This upright plate is one side of a small tracked robot's frame and carries a gearmotor and two overhung wheel axles. Measured along the axle line from the plate's middle, the motor's axis is at -66 mm (7 mm boss 2.5 mm high, two M3 threads 4 mm deep at 17 mm centres, one above the other), a fixed axle with an M4 screw is at 0, and an idler axle with an M4 screw is at 68.4 mm and must shift 2.5 mm each way to tension the track. Two cross members meet the inner face at -32 and +32 mm, each with M4 screws on the axle line and 10 mm below it.

A jammed track puts 2.04 N m on the plate at the idler, bending it sideways. The axle line runs 30 mm above the floor, and 12 mm must stay clear. Users want spare M4 holes for their own additions. The same piece serves both sides, 4,000 a year, indoors.

Every feature is a through hole in a flat sheet, so the plate is laser-cut from 3 mm 6061-T6 in one set-up, then tumbled and anodised. The thickness swallows the motor's 2.5 mm boss, which sits in a 7.4 mm hole.

A grid of 4.5 mm holes, seven columns 16 mm apart and three rows 10 mm apart, holds the fixed axle and both cross members and leaves the rest to the user. The idler gets a slot of the same width with 5 mm of travel.

The plate is 30 mm high, so its lower edge runs 15 mm above the floor. Its weakest section near the idler is a column of three holes, which leaves 16.5 mm: 2,040 / (16.5 × 3² / 6) = 82 MPa, against a yield of 276 MPa. At 155 mm long, it keeps 4.3 mm of metal beyond the slot. Two free 3.4 mm holes lie across the idler's end.

The part in build123d (millimetres):

```python
"""Side plate."""

from build123d import *

PLATE_L, PLATE_H, PLATE_T, PLATE_CORNER = 155, 30, 3, 4
GRID_HOLE, GRID_ALONG, GRID_UP, GRID_COLUMNS, GRID_ROWS = 4.5, 16, 10, 7, 3
TENSION_TRAVEL = 5  # the idler's slot takes up more than one link
SPARE_CENTRES = 22  # two free holes across the idler's end
M3_CLEAR, M4_CLEAR, BOSS_CLEAR = 3.4, 4.5, 7.4
PITCH = 8.4
LINKS = 51
TEETH = 19
MOUNT_CENTRES = 17
MOTOR_Y = -66
RUN_LINKS = (LINKS - TEETH) / 2
IDLER_Y = MOTOR_Y + RUN_LINKS * PITCH

with BuildPart() as plate:
    with BuildSketch():
        RectangleRounded(PLATE_L, PLATE_H, PLATE_CORNER)
        with GridLocations(GRID_ALONG, GRID_UP, GRID_COLUMNS, GRID_ROWS):
            Circle(GRID_HOLE / 2, mode=Mode.SUBTRACT)
        with Locations((IDLER_Y, 0)):
            SlotCenterToCenter(TENSION_TRAVEL, M4_CLEAR, mode=Mode.SUBTRACT)
        with Locations((-MOTOR_Y, 0)):
            with GridLocations(0, SPARE_CENTRES, 1, 2):
                Circle(M3_CLEAR / 2, mode=Mode.SUBTRACT)
        with Locations((MOTOR_Y, 0)):  # face of the 25GA gearbox: 7 mm boss, two M3 at 17
            Circle(BOSS_CLEAR / 2, mode=Mode.SUBTRACT)
            with GridLocations(0, MOUNT_CENTRES, 1, 2):
                Circle(M3_CLEAR / 2, mode=Mode.SUBTRACT)
    extrude(amount=PLATE_T)

result = plate.part
```
